An engine drives a hydraulic pump through V-belts. The belts' pull must not reach the pump's shaft, so this housing carries the pulley's shaft on bearings of its own.

Measure from the pump's face. The pump has a 53 mm spigot, 4 mm high, and three M8 threads on an 80 mm circle. The inner bearing, 25 × 52 × 15 mm, sits from 67 to 82 mm and must float. The outer one, 25 × 52 × 20.6 mm, sits from 162.4 to 183 mm. Both bearings have seals of their own on both sides. Between pump and inner bearing turns a coupling of 38 mm diameter. A bracket plate from the gearbox holds the housing from 107 to 122 mm.

The pulley's hollow, 100 mm wide, reaches over the housing from 159 mm. The belts pull with about 2.2 kN at 191 mm, at 3,000 r/min, in dust and rain. 300 a year.

The belts pull beyond the end of the housing, so the outer bearing should stand as near to them as it can. I run a slim tube into the pulley's hollow, 65 mm outside and 183 mm long, which leaves 17.5 mm all round.

At the flange the pull gives 2,200 × 180 = 396 N m. In a 65 / 53 mm tube that is about 26 MPa even without the bracket's help, so bending stays small and the shaft runs true to the pump.

The bore is 53 mm at the pump, where it fits the spigot and clears the coupling. It steps to 52 mm for the inner bearing, with 0.3 mm left free behind it for float. A 46 mm land separates the two. The outer seat is 0.015 mm under size, so that bearing is pressed in and locates the shaft.

The flange is 96 mm across and 12 mm thick, with three 9 mm holes. It is turned from S355 bar, which also takes a weld to the bracket.

CAD program (build123d, mm):

```python
"""Input housing. The pump's face lies at z = -107, and Z points to the pulley."""

import math
from build123d import *

ORIGIN = (0, 0)
END_FLOAT = 0.15


def polar(centre, radius, angle):
    return (centre[0] + radius * math.cos(math.radians(angle)), centre[1] + radius * math.sin(math.radians(angle)))


def ring_of(centre, radius, count, first=0):
    return [polar(centre, radius, first + 360 * k / count) for k in range(count)]


def chamfered(points):
    """Turning outline (diameter, z) from corners (diameter, z) or (diameter, z, chamfer)."""
    outline = []
    for before, (d, z, *size), after in zip(points[-1:] + points[:-1], points, points[1:] + points[:1]):
        if not size or not size[0]:
            outline.append((d, z))
            continue
        for other in (before, after):
            share = size[0] / math.hypot((other[0] - d) / 2, other[1] - z)
            outline.append((d + (other[0] - d) * share, z + (other[1] - z) * share))
    return outline


def stepped(outside, inside=0, start=0, lead=0.5):
    """Turning outline of (diameter, to z) steps outside and inside; ends and steps that lead in are chamfered, grooves stay sharp."""
    end, sides = outside[-1][1], []
    for sign, steps in ((1, outside), (-1, inside if isinstance(inside, list) else [(inside, end)])):
        spans = [(d, z0, z1) for (d, z1), z0 in zip(steps, [start] + [z for _, z in steps])]
        points = []
        for k, (d, z0, z1) in enumerate(spans):
            for z, j in ((z0, k - 1), (z1, k + 1)):
                at_end = j in (-1, len(spans))
                leads = at_end or (sign * (d - spans[j][0]) >= 3 * lead and spans[j][2] - spans[j][1] > 4)
                points.append((d, z, lead if d and leads and z1 - z0 > 2.5 * lead else 0))
        sides.append(points)
    return chamfered(sides[0] + sides[1][::-1])


def section(outline):
    """Half section of a turned piece, to revolve about Z."""
    with BuildSketch(Plane.XZ) as half:
        with BuildLine():
            Polyline(*[(d / 2, z) for d, z in outline], close=True)
        make_face()
    return half.sketch


B6205 = (25, 52, 15)
B3205 = (25, 52, 20.6)
HST_FACE = 107
COVER_HOLE = 9
INPUT_TUBE_D, INPUT_FLANGE_D, INPUT_FLANGE_T, INPUT_END, INPUT_PILOT = 65, 96, 12, 76, 53
INPUT_BEARINGS_AT = (-40, INPUT_END - B3205[2])  # the first floats; the second, of two rows, stands inside the pulley and takes the belts' pull
INPUT_BOLTS = ring_of(ORIGIN, 40, 3, 90)
INPUT_SHOULDERS = (INPUT_BEARINGS_AT[0] + B6205[2], INPUT_BEARINGS_AT[1])
INPUT_HOUSING = stepped([(INPUT_FLANGE_D, INPUT_FLANGE_T - HST_FACE), (INPUT_TUBE_D, INPUT_END)],
                        [(INPUT_PILOT, INPUT_BEARINGS_AT[0] - 2), (B6205[1], INPUT_SHOULDERS[0] + 2 * END_FLOAT), (46, INPUT_SHOULDERS[1]), (B3205[1] - 0.015, INPUT_END)], -HST_FACE)

with BuildPart() as housing:
    revolve(section(INPUT_HOUSING), Axis.Z)
    with Locations(*[(*at, INPUT_FLANGE_T - HST_FACE) for at in INPUT_BOLTS]):
        Hole(COVER_HOLE / 2)

result = housing.part
```
